Two stations in the upper turret of our punch press turn their tools, so that one slot punch cuts at any angle. I need the turning sleeve that holds the tool: two a machine, 240 a year.

Heights count from the turret's underside; the disc is 95 mm thick. A bronze bush, bore 80, runs from 25 to 81, with its flange at the bottom. Allow 0.15 of end play, and stay within the disc's thickness and, above the bush, within 100 across. A cover with an 82 hole closes the lowest 3.

An idler with 104 teeth, module 3, drives the sleeve from 225 away, between 7 and 25. At zero a tooth gap of the idler faces the tool's key.

The tool's guide is 47.77 across and slides 22. Its 6 mm key reaches 28 from the axis. A spring, 50 to 59 across, stands on the sleeve's top. Peak torque is 60 Nm, at 100 rpm in grease. We can't grind gear teeth.

Sleeve and gear are one piece, so no joint between them can add play to the slot's angle. The centre distance gives the teeth: 2 × 225/3 - 104 = 46, on a pitch circle of 138.

The journal is 79.97 for the bush's 80. Above it an M75 × 2 thread takes a locknut, which seats on a shoulder 0.15 beyond the bush and so sets the end play. The sleeve hangs by its nut on the bush, so with the end play one of 95, as thick as the disc, would stand 0.15 below it. Its lower end is therefore 0.2 shorter, which keeps it 0.05 inside the disc. That makes the sleeve 94.8 long, and its top carries the spring.

The bore is 47.8. Its keyway is 6.04 wide and reaches 28.5 from the axis, in line with a tooth, so that the zero position is right in every sleeve. Under the thread's relief 7.5 of wall is left there.

42CrMo4 is turned, hobbed and nitrided. Nitriding distorts little, which suits teeth that won't be ground. Journal and bore are then ground in one holding to run true, and the keyway is eroded last.

The model, in FreeCAD:

```python
"""Punch sleeve.

z = 0 lies 28 above the turret's underside and z points down: a height in the turret is 28 - z,
and what is called top here is the sleeve's lower end.
"""

import FreeCAD as App
import Part
from FreeCAD import Vector
from math import acos, cos, degrees, pi, radians, sin, sqrt, tan

FINE_PLAY = 0.03
ROOT_R = 0.6  # shoulders of hardened pieces
INDEX_BACKLASH = 0.03
TURRET_T = 95
GEAR_POCKET = 28
WEBS = (TURRET_T, TURRET_T - GEAR_POCKET)  # disc left behind the index gears: lower turret, upper turret
INDEX_MODULE = 3
SUN_TEETH = 46
INDEX_FACE = (3, 21)
GUIDE = 47.8  # size B tool


def polar(r, angle):
    return Vector(r * cos(radians(angle)), r * sin(radians(angle)), 0)


def arc(start, middle, end):
    return Part.Arc(start, middle, end).toShape()


def spline(points):
    curve = Part.BSplineCurve()
    curve.interpolate(points)
    return curve.toShape()


def spur_teeth(module, teeth, backlash=INDEX_BACKLASH):
    """The section of a 20 degree involute gear, with a tooth on +y."""
    pitch_r, pressure = module * teeth / 2, radians(20)
    base_r, tip_r, root_r = pitch_r * cos(pressure), pitch_r + module, pitch_r - 1.25 * module
    flank = []
    for r in (root_r + (tip_r - root_r) * (k / 4) ** 1.5 for k in range(5)):
        roll = acos(min(base_r / r, 1))
        flank.append((r, degrees((pi * module - backlash) / (4 * pitch_r) + tan(pressure) - pressure - tan(roll) + roll)))
    foot, edges = flank[0][1], []
    for at in (90 + 360 * k / teeth for k in range(teeth)):
        rising = [polar(r, at - a) for r, a in flank]
        falling = [polar(r, at + a) for r, a in flank[::-1]]
        edges += [spline(rising), arc(rising[-1], polar(tip_r, at), falling[0]), spline(falling),
                  arc(*(polar(root_r, at + a) for a in (foot, 180 / teeth, 360 / teeth - foot)))]
    return Part.Face(Part.Wire(edges))


SLEEVE_D = 80
SLEEVE_THREAD = 75
SLEEVE_BUSH_D = 100
SLEEVE_BUSH_L = 53
SLEEVE_SHOULDER = SLEEVE_BUSH_L + 0.15  # the nut seats here, which leaves the sleeve its end play
SLEEVE_JOURNAL = SLEEVE_D - FINE_PLAY
SLEEVE_RECESS = 0.2  # lower end inside the disc's underside: more than the end play, by which the sleeve sinks
PUNCH_KEYWAY = (6.04, 4.6)
LEAD = 1


def geared_sleeve(top):
    bottom = -WEBS[1]
    low, high = INDEX_FACE
    thread, relief = SLEEVE_THREAD / 2, (SLEEVE_THREAD - 3) / 2  # M75 x 2
    journal, bush = SLEEVE_JOURNAL / 2, SLEEVE_BUSH_D / 2
    sag = ROOT_R * (1 - sqrt(0.5))

    def line(*points):
        return Part.makePolygon([Vector(r, 0, z) for r, z in points]).Edges

    edges = line((journal, high + ROOT_R), (journal, top - LEAD), (journal - LEAD, top), (0, top),
                 (0, bottom), (thread - LEAD, bottom), (thread, bottom + LEAD),
                 (thread, -SLEEVE_SHOULDER - 3), (relief, -SLEEVE_SHOULDER - 3),
                 (relief, -SLEEVE_SHOULDER), (journal, -SLEEVE_SHOULDER), (journal, low - ROOT_R))
    edges.append(arc(Vector(journal, 0, low - ROOT_R), Vector(journal + sag, 0, low - sag), Vector(journal + ROOT_R, 0, low)))
    edges += line((journal + ROOT_R, low), (bush, low), (bush, high), (journal + ROOT_R, high))
    edges.append(arc(Vector(journal + ROOT_R, 0, high), Vector(journal + sag, 0, high + sag), Vector(journal, 0, high + ROOT_R)))
    shaft = Part.Face(Part.Wire(edges)).revolve(Vector(0, 0, 0), Vector(0, 0, 1), 360)

    gear = spur_teeth(INDEX_MODULE, SUN_TEETH).extrude(Vector(0, 0, high - low))
    gear.translate(Vector(0, 0, low))
    return shaft.fuse(gear).removeSplitter()


sleeve = geared_sleeve(GEAR_POCKET - SLEEVE_RECESS)
bore = Part.makeCylinder(GUIDE / 2, 2 * TURRET_T, Vector(0, 0, -TURRET_T))
keyway = Part.makeBox(PUNCH_KEYWAY[0], GUIDE / 2 + PUNCH_KEYWAY[1], 2 * TURRET_T,
                      Vector(-PUNCH_KEYWAY[0] / 2, 0, -TURRET_T))

result = sleeve.cut(bore).cut(keyway).removeSplitter()
Part.show(result)
```
